One bar presses three live contact blades onto their carrier in a relay. Take z = 0 at the blades' outer faces and y = 0 at the hinge. The blades are 4.6 mm wide at x = -8, 0 and 8, and must be held from y = -11.2 to -2.8. Carrier ribs stand 1.2 mm above the blades: two are 3.3 mm wide, centred at x = ±4, and the outer ones begin at x = ±10.35. Two steel rivets, 2 mm in diameter with 3.6 mm oval heads, pass through at (±4, -7) and the iron armature, which is 1.5 mm thick with its face at z = -3.5; the carrier has 4.15 mm holes for them, and the blades' edges are notched to 4.1 mm circles about the same centres. Rivets 9 mm long limit the total grip, armature included, to about 7.8 mm. The rivets touch the iron, so they must be insulated from the blades at 220 V. Make 300,000 a year.

The rivets run between live blades, so the bar has to insulate as well as clamp. That makes it a moulding, in glass-filled PBT V-0, which keeps its grip when warm better than an unfilled plastic.

It is 8.4 mm long in y, the full clamped length, and 2.6 mm thick, which brings the grip to 7.6 mm with sound support for the rivet heads. Grooves 3.5 mm wide and 1.3 mm deep pass over the ribs with 0.1 mm to spare, so the bar bears on the blades and not on the carrier.

A 4 mm sleeve surrounds each rivet and reaches down to 0.1 mm above the iron. It puts at least 0.9 mm of solid plastic between rivet and blade and cannot bottom before the blades are tight. From a rivet head over the bar's edge to a blade is about 5 mm of surface. The shortest way is beside the sleeve, from a blade's notch down to the iron that the rivets touch: 3.2 mm, against the 2.5 mm that basic insulation needs at 250 V in pollution degree 2.

The part in OpenSCAD (millimetres):

```openscad
// Clamp bar.

$fn = 96;
eps = 0.01;

DRAFT = 0.6;
SNUG = 0.1;
POLE_PITCH = 8;
POLE_X = [-POLE_PITCH, 0, POLE_PITCH];
BETWEEN_X = [-POLE_PITCH / 2, POLE_PITCH / 2];
CARRIER_T = 3.2;
RIB_H = 1.5;
BAR_HALF = 10.8;
BAR_H = 8.4;
BAR_T = 2.6;
BAR_R = 0.4;
RIVET_Y = -7;
RIVET_D = 2;
SLEEVE_D = 4;
BLADE_T = 0.3;
BLADE_W = 4.6;
RIVET_HOLE = RIVET_D + 0.1;
RIVETS = [for (x = BETWEEN_X) [x, RIVET_Y]];
LAND_X = [for (x = [POLE_X[0], POLE_X[2]], s = [-1, 1]) x + s * POLE_PITCH / 2];

GROOVE_W = POLE_PITCH - BLADE_W + SNUG;
GROOVE_H = RIB_H - BLADE_T + SNUG;
SLEEVE_END = SNUG - BLADE_T - CARRIER_T;


// A round post from z0 down to z1, narrowing on the way by the mould's draft.
module drafted_post(d, z0, z1) {
    h = z0 - z1;
    translate([0, 0, z1])
        cylinder(h = h, r1 = d / 2 - h * tan(DRAFT), r2 = d / 2);
}

module grooved_bar() {
    difference() {
        translate([0, RIVET_Y, 0])
            linear_extrude(BAR_T)
                offset(r = BAR_R) offset(delta = -BAR_R)
                    square([2 * BAR_HALF, BAR_H], center = true);

        // grooves over the carrier's ribs
        for (x = LAND_X)
            translate([x - GROOVE_W / 2, RIVET_Y - BAR_H, -eps])
                cube([GROOVE_W, 2 * BAR_H, GROOVE_H + eps]);
    }
}

difference() {
    union() {
        grooved_bar();

        // A sleeve carries each rivet's head and sheathes its shank down to the armature
        for (p = RIVETS)
            translate(p) drafted_post(SLEEVE_D, RIB_H, SLEEVE_END);
    }

    for (p = RIVETS)
        translate([p[0], p[1], SLEEVE_END - eps])
            cylinder(h = BAR_T - SLEEVE_END + 2 * eps, d = RIVET_HOLE);
}
```
